Paper is a poor road for a 53 g toy robot, and this tyre has to grip it. It fits a nylon rim 11 mm across and 3 mm wide, with a rib 1 mm wide and 11.8 mm across round the middle. The axle is 7 mm above the paper, and the wheel's slot has 7.7 mm radius and 3.8 mm width. Each tyre carries 0.17 N, or up to 50 N if a child leans right over it. To steer, it needs about 1.5 times the friction of the acetal rollers at the front, and it must pass on 1.2 mN m without turning on the rim. 400,000 a year, for indoor use.

Grip on paper calls for a soft material, and a thermoplastic elastomer can be injection moulded like the rest of such a toy. It is softer than acetal and should give the friction asked for; the ratio still has to be tested on paper.

The bore is 3 % under the rim, 10.67 mm, so the tyre holds by its own stretch and needs no cement. A groove inside fits over the rim's rib and keeps the tyre in the middle.

Outside it is 14 mm across at the crown and 12.8 mm at the edges. The round crown touches the paper near the middle of the tyre, so the distance between the two wheels stays defined and the tyre scrubs less when the toy pivots on it. Stretched on, it grows to about 14.3 mm and still clears the slot's 7.7 mm radius by more than 0.5 mm. The section is thin enough to strip off the mould's core.

CAD program (CadQuery, mm):

```python
"""Tyre. Its bore is under size, so that it grips the rim"""

import cadquery as cq

TYRE_D = 14
TYRE_W = 3
TYRE_EDGE_D = 12.8
RIM_D = 11
RIM_RIB = (11.8, 1)
TYRE_STRETCH = 0.03

bore, w = RIM_D / 2 * (1 - TYRE_STRETCH), TYRE_W / 2
half = [
    (bore + (RIM_RIB[0] - RIM_D) / 2, RIM_RIB[1] / 2 - 0.18),
    (bore, RIM_RIB[1] / 2 + 0.04),
    (bore, w),
    (TYRE_EDGE_D / 2, w),
]
tyre = (
    cq.Workplane("XZ")
    .polyline([(r, -z) for r, z in half[::-1]] + half)
    .threePointArc((TYRE_D / 2, 0), (TYRE_EDGE_D / 2, -w))
    .close()
    .revolve(360, (0, 0, 0), (0, 1, 0))
)

result = tyre
```
